Four load cells weigh the tub of a feed mixer, and each needs a seat on the chassis, 120 seats a year. The cell is a bar 38.1 mm square and 171.5 mm long. Measured from its fixed end, it has 16.5 mm holes at 19 and 57 mm for M16 bolts from above, and takes its load at 152.4 mm, up to 25 kN down if only two cells carry. It lies across a hollow beam 101.6 mm wide, whose flat top runs from 1 mm before the cell's fixed end to 81 mm past it. Beyond the seat the cell must bend freely, clear of the beam. The beam's wall is 6.35 mm, too thin to hold the bolts.

The seat has to give the bolts thread and lift the cell off the beam. One piece of 19.05 plate does both. It is S355, laser cut, 72 x 86, welded on the beam's top, and its M16 threads are tapped and kept free of paint. An M16 x 55 passes the cell and holds 17 mm, a little over one diameter.

The pad ends at 81 mm, where the beam's flat ends, so the cell's lever is 71 mm. 25 kN there makes 1.8 kNm, and the bolt farther back sees about 25 kN, far below what an M16 bears. The 72 width leaves 17 mm on each side of the cell.

The part in build123d (millimetres):

```python
"""Cell pad. About the load cell's fixed end, which runs along +y."""

from build123d import *

T19 = 19.05
CELL_FIX = (19, 57)


def span(u0, u1, v0, v1, mode=Mode.ADD):
    """A rectangle in the open sketch, by its edges."""
    with Locations(((u0 + u1) / 2, (v0 + v1) / 2)):
        Rectangle(abs(u1 - u0), abs(v1 - v0), mode=mode)


def pierce(d, *points):
    """Round holes in the open sketch."""
    with Locations(*points):
        Circle(d / 2, mode=Mode.SUBTRACT)


with BuildPart() as pad:
    with BuildSketch() as plate:
        span(-36, 36, -5, CELL_FIX[1] + 24)
        fillet(plate.vertices(), 6)
        pierce(16, *[(0, y) for y in CELL_FIX])
    extrude(amount=T19)

result = pad.part
```
